A radiator full of transformer oil has one vent on top and one drain below, both closed by this piece. Backed off two turns, it must let air or oil out under control while still held by its thread; for draining it comes right out. Its seal must come away with it.

Depths run down from the seat's top face, which is 28 mm across. The seat has a recess 23 mm wide to depth 2, a throat of 17.7 mm to depth 7, then M16 × 1.5 thread to depth 28, with a 14.5 mm bore beyond. The seal is an O-ring, 16 mm inside with 2.5 mm cord, squeezed in the recess.

Fitters carry a 22 mm spanner. Oil reaches 105 °C and 200 kPa at test. It is fitted after the radiator is painted and stays outdoors. 4,000 a year.

Thread, groove, collar and head are all round, so this is a turned part in free-cutting steel, zinc coated because it stays unpainted.

A 32 collar stops on the seat's face, metal on metal, so the spanner cannot crush the ring. The ring is stretched 3% into a 16.5 groove under the collar. A 17.3 lip keeps it there when the plug comes out.

Below the lip a 13.5 neck relieves the thread, which starts at 9 and ends at 25 for 15 of engagement. A 4 mm hole runs up the middle and meets a 3 mm cross hole in the neck. When the plug is shut, the ring seals above that hole. Two turns lift the plug 3 mm: the ring leaves the recess floor, the lip rises out of the throat, and oil escapes under the collar.

The head has flats of 21.8 for the spanner, 8 high.

The model, in build123d:

```python
"""Plug. The collar's sealing face lies on z = 0. Two turns out, air or oil passes the bleed and cross holes."""

from build123d import *

thread_d = 16
collar_d, collar_h, head_d, head_h, plug_chamfer = 32, 5, 26, 9, 1
gland_d, gland_l, lip_d, lip_l = 16.5, 3, 17.3, 1  # the ring is stretched into a groove under the collar, and stays on the plug
shank_l, neck_d, neck_l = 25, 13.5, 5
neck_start = gland_l + lip_l
thread_start, cross_z = neck_start + neck_l, -neck_start - neck_l / 2
bleed_d, bleed_l, cross_d = 4, 20, 3
flats_af, flats_h = 21.8, 8  # for a spanner of 22 (ISO 691)

top = collar_h + head_h
with BuildPart() as plug:
    with BuildSketch(Plane.XZ) as section:
        Polygon((0, -shank_l), (thread_d / 2, -shank_l), (thread_d / 2, -thread_start), (neck_d / 2, -thread_start),
                (neck_d / 2, -neck_start), (lip_d / 2, -neck_start), (lip_d / 2, -gland_l), (gland_d / 2, -gland_l), (gland_d / 2, 0),
                (collar_d / 2, 0), (collar_d / 2, collar_h), (head_d / 2, collar_h), (head_d / 2, top), (0, top), align=None)
        chamfer(section.vertices().filter_by(lambda v: v.X > 0 and round(v.Y) in (top, -shank_l)), plug_chamfer)
    revolve(axis=Axis.Z)
    with BuildSketch(Plane.XY.offset(top)):
        Rectangle(collar_d, collar_d)
        Rectangle(collar_d, flats_af, mode=Mode.SUBTRACT)
    extrude(amount=-flats_h, mode=Mode.SUBTRACT)
    with BuildSketch(Plane.XY.offset(-shank_l)):
        Circle(bleed_d / 2)
    extrude(amount=bleed_l, mode=Mode.SUBTRACT)
    with BuildSketch(Plane.YZ):
        with Locations((0, cross_z)):
            Circle(cross_d / 2)
    extrude(amount=neck_d, both=True, mode=Mode.SUBTRACT)

result = plug.part
```
